A light sensor looks level across a crate table from the top of an M12 threaded rod, 300 long. The rod stands on a steel frame tube, 80 wide with a 4 mm wall. This part gives the rod its footing.

- The rod is upright over the tube's centreline and is locked by an M12 nut from above.
- The sensor's height is set by screwing the rod, and must stay put under vibration.
- Sensor and rod weigh less than 0.5 kg, but a knock of 50 N at the top must be expected.
- The tube is painted S235. We need 25 a year.

The tube's 4 mm wall is too thin for an M12 thread: it would hold only about two turns. A small block welded on top supplies the depth.

It is a 15 mm slice of 40 x 40 square bar in S235, with an M12 thread through the middle. Fifteen millimetres is 1.25 thread diameters, or about eight turns, and leaves the lock nut a flat face to pull against. A knock of 50 N at 300 makes 15 N m, and the 40 mm base spreads that over a wide weld on the tube.

The thread goes right through, so it is tapped in one pass and the rod can be screwed down until it touches the tube. From there it can rise by 3 and still keep 12, one diameter, in the thread; a sensor that must stand higher needs a longer rod. On an 80 mm tube the block leaves 20 each side; the tube's corners are rounded to 8, so 12 of that is flat and takes the seam. It is painted with the frame, with the thread plugged.

The part in CadQuery (millimetres):

```python
"""Mast pad."""

import cadquery as cq

MAST_PAD = (40, 40)
MAST_PAD_T = 15

result = (
    cq.Workplane("XY")
    .rect(*MAST_PAD)
    .extrude(MAST_PAD_T)
    .faces(">Z")
    .workplane()
    .hole(12)
)
```
